This is the left half of the cover behind an outdoor robot's turret. Datum: floor midway between the wheels, rear toward +y, left toward +x.

The outside runs from x/y 130/-60, 127/144, 99/228, 0/228 at z 528 up to 105/-60, 103/113, 80/179, 0/179 at z 754. In front it meets a cover that ends at y -60, above it a roof that ends at z 754, and below it the body, which is flat at z 528 and falls away at 22° outside a line from x/y 130/-60 to 109/228. All three joints get 3 mm foam, squeezed to 2. At x 0 it is joined for good to the right half.

The frame inside reaches x 80, and its rear face at y 150 has M4 threads at x 62, z 570 and 700. The cover must draw off straight backward while roof and front cover stay on. The body's tail comes off before it: two of the tail's screws, at x ±60, y 301, have heads up to z 531, which the lower edge would strike. It bears only its own weight, in sun and rain. 100 a year, without tooling.

Flat facets, inner flanges and long bosses in one piece, 100 times a year without tooling, point to a print. I use ASA for the sun, with 3 mm walls, and paint it.

The edges stay 0.4 mm clear of roof and front cover, so the piece slides off backward. Inside those edges a 3 mm flange stands 2 mm back from the seam, and the foam presses against it. The lower edge ends 2 mm above the body for the same foam.

Two bosses of 14 mm reach in to the frame at y 150. The screw heads sit at y 183, on 33 mm of solid boss, so tightening pulls on the frame and doesn't bend the wall. Holes of 9 mm lead the heads in from outside.

Along x 0 a 3 mm flange gives the bond its area. Two 3.2 mm holes take pins that keep both halves level while the glue sets.

CAD program (FreeCAD, mm):

```python
"""Turret left."""

import FreeCAD as App
import Part
from FreeCAD import Vector

WALL = 3
DECK_Z = 528
HULL = [
    [(0, 0, DECK_Z), (100, 0, DECK_Z), (0, 100, DECK_Z)],  # deck
    [(137, -150, DECK_Z), (104, 300, DECK_Z), (228, 0, 486)],  # deck slope
]
SEAL_GAP = 2
TURRET_PIN_AT = [(212.5, 570), (177.5, 730)]
TURRET_Z, BROW_Z, TURRET_FRONT, TURRET_SEAM, ROOF_Z, COVER_GAP = 786, 775, -212, -60, 754, 0.4  # behind the seam and under the roof, the cover draws off backward
TURRET = [
    [(0, TURRET_FRONT, 515), (60, TURRET_FRONT, 515), (0, TURRET_FRONT, 755)],  # front
    [(69, TURRET_FRONT, 515), (121, -165, 535), (47, TURRET_FRONT, 755)],  # front corner
    [(121, -165, 535), (130, -80, 532), (97, -160, 755)],  # cheek
    [(130, -80, 532), (128, 145, 520), (105, -55, 755)],  # side
    [(128, 145, 520), (100, 225, 528), (104, 108, 755)],  # rear corner
    [(0, 228, 528), (100, 228, 528), (0, 172, TURRET_Z)],  # rear
    [(0, TURRET_FRONT, 755), (47, TURRET_FRONT, 755), (0, -150, BROW_Z)],  # brow
    [(47, TURRET_FRONT, 755), (97, -160, 755), (30, -150, BROW_Z)],  # brow corner
    [(0, -150, BROW_Z), (30, -150, BROW_Z), (0, -60, TURRET_Z)],  # roof, front
    [(97, -160, 755), (105, -55, 755), (78, -60, TURRET_Z)],  # roof, front side
    [(105, -55, 755), (104, 108, 755), (84, 60, TURRET_Z)],  # roof, side
    [(0, 0, TURRET_Z), (100, 0, TURRET_Z), (0, 100, TURRET_Z)],  # roof
]
TURRET_SCREW_X, TURRET_SCREW_Z, TURRET_BOSS = 62, (570, 700), 33  # from behind
TOWER_Y = (10, 150)
CLEAR = {2: 2.4, 3: 3.4, 4: 4.5, 5: 5.5, 6: 6.6, 8: 9.0}
SEAM_PIN, SEAM_PIN_HOLE = (3, 8), 3.2

RIGHT = Vector(1, 0, 0)
BACK = Vector(0, 1, 0)


def slab(x, y, z):
    """A block between two values on each axis."""
    return Part.makeBox(x[1] - x[0], y[1] - y[0], z[1] - z[0], Vector(x[0], y[0], z[0]))


def facet(corners, inside):
    """A point and the normal of the plane through three corners, looking away from a point inside."""
    a, b, c = [Vector(*p) for p in corners]
    normal = (b - a).cross(c - a)
    normal.normalize()
    return a, normal if normal.dot(a - Vector(*inside)) > 0 else normal * -1


def faceted(block, facets, inside, wall=0.0):
    """A block with facets sliced off it on +x; wall sets them back."""
    for corners in facets:
        point, normal = facet(corners, inside)
        place = App.Placement(point - normal * wall, App.Rotation(Vector(0, 0, 1), normal))
        waste = slab((-1000, 1000), (-1000, 1000), (0, 1000))
        block = block.cut(waste.transformed(place.toMatrix()))
    return block


def turret_form(wall=0.0):
    return faceted(slab((-10, 200), (-300, 300), (490 - wall, 800)), TURRET, (0, 0, 600), wall)


def under_turret(lift):
    form = faceted(slab((-10, 200), (-300, 300), (400, 600)), HULL, (0, 0, 400))
    return form.translated(Vector(0, 0, lift))


def behind_seam(gap):
    """The room of the turret's rear cover, so far back from its seams."""
    return slab((0, 200), (TURRET_SEAM + gap, 300), (400, ROOF_Z - gap))


def make_turret_left():
    screw_y = TOWER_Y[1] + TURRET_BOSS

    bosses = behind_seam(SEAL_GAP).cut(behind_seam(SEAL_GAP + WALL))  # flanges at the seams
    bosses = bosses.fuse(slab((0, WALL), (TOWER_Y[1] + 10, 300), (545, ROOF_Z - SEAL_GAP)))
    bosses = bosses.cut(turret_form(10))
    for z in TURRET_SCREW_Z:
        bosses = bosses.fuse(Part.makeCylinder(7, 90, Vector(TURRET_SCREW_X, TOWER_Y[1], z), BACK))
    bosses = bosses.common(turret_form(1))

    cover = turret_form().common(behind_seam(COVER_GAP))
    cover = cover.cut(turret_form(WALL))
    cover = cover.fuse(bosses).removeSplitter()
    cover = cover.cut(under_turret(2))
    for z in TURRET_SCREW_Z:
        cover = cover.cut(Part.makeCylinder(CLEAR[4] / 2, TURRET_BOSS + 1, Vector(TURRET_SCREW_X, TOWER_Y[1] - 1, z), BACK))
        cover = cover.cut(Part.makeCylinder(9 / 2, 60, Vector(TURRET_SCREW_X, screw_y, z), BACK))
    for y, z in TURRET_PIN_AT:
        length = SEAM_PIN[1] + 1
        cover = cover.cut(Part.makeCylinder(SEAM_PIN_HOLE / 2, length, Vector(-length / 2, y, z), RIGHT))
    return cover.removeSplitter()


result = make_turret_left()
Part.show(result)
```
